A dragon's wing has a steel arm and cloth membranes. Between elbow and back two cloth panels meet in a seam with nothing behind it, and in wind the inner wing would collapse. Your part holds it out.

Coordinates lie in the membrane's plane, with the wrist as origin, x toward the elbow and the fingers on the +y side, in mm. The forearm is a 40 mm round steel tube above y = 0, its axis 23 mm above the cloth; it is straight up to x = 707, where its bend to the upper arm begins. The elbow is at (803, 0). The seam runs from there to the wing's rear corner at (1,243, −455), where the moving wing comes close to the dragon's back; stop short of it. Only the forearm can carry your part.

The cloth is glued to the underside. In a gale it loads the seam with about 75 N, spread along it, up or down. Each figure has a left and a right wing: 24 a year.

I use a cantilever that lies along the forearm and then turns to follow the seam. A straight bar fixed at the elbow would have only a point to hold on to.

Square tube, 15 × 1.5, gives the glue a face that is flat over 10.5 mm between the rounded corners, where a round tube offers just a line. The 75 N acts on average 0.31 m from the bend: 23 N m on about 307 mm³, or 75 MPa. Where the tube leaves its weld to the forearm, the load bends it with 22 N m and, as it acts 0.22 m to the side, also twists it with 17 N m: 70 MPa and 31 MPa of shear, together worth 88 MPa. S355 takes that easily, and the thin wall keeps the moving wing light.

The first leg runs at y = 25, from x = 600 to the bend. There the tube's underside lies on the cloth while its rounded corner just touches the forearm, ready for a weld some 110 mm long, up to the start of the arm's own bend. It takes two runs, one above and one below the line of touch, as the twist would bend a single run about its root. The bend is 46° with a 45 mm radius, three times the side. The second leg ends 45 mm short of the rear corner.

All of it lies in one plane, so the same piece, turned over, fits the other wing.

The model, in CadQuery:

```python
"""Batten. The tube's middle lies on z = 0, so the cloth is at z = 7.5."""

import cadquery as cq

ELBOW = cq.Vector(-200, -572, 2116)
WRIST = cq.Vector(-884, -785, 2479)
WING_REAR = cq.Vector(-26, -78, 1760)
HAND = cq.Plane(WRIST, xDir=ELBOW - WRIST, normal=(WING_REAR - WRIST).cross(ELBOW - WRIST))  # z points to the underside


def flat(plane, point):
    return plane.toLocalCoords(point).toTuple()[:2]


BATTEN = (15, 1.5)
BATTEN_BEND = 45
BATTEN_Y = 25.05
BATTEN_START = 600
BATTEN_SHORT = 45
SEAM_LINE = [cq.Vector(*flat(HAND, p)) for p in (ELBOW, WING_REAR)]
SEAM_WAY = (SEAM_LINE[1] - SEAM_LINE[0]).normalized()
BATTEN_LINE = [
    cq.Vector(BATTEN_START, BATTEN_Y),
    SEAM_LINE[0] + SEAM_WAY * (BATTEN_Y / SEAM_WAY.y),
    SEAM_LINE[1] - SEAM_WAY * BATTEN_SHORT,
]

side, wall = BATTEN
path = cq.Wire.makePolygon(BATTEN_LINE).fillet(BATTEN_BEND)
bore = cq.Sketch().rect(side - 2 * wall, side - 2 * wall).vertices().fillet(0.5 * wall).reset()
profile = (
    cq.Sketch()
    .rect(side, side)
    .vertices()
    .fillet(1.5 * wall)
    .reset()
    .face(bore, mode="s")
)
batten = cq.Workplane("YZ", origin=BATTEN_LINE[0].toTuple()).placeSketch(profile).sweep(path)

result = batten
```
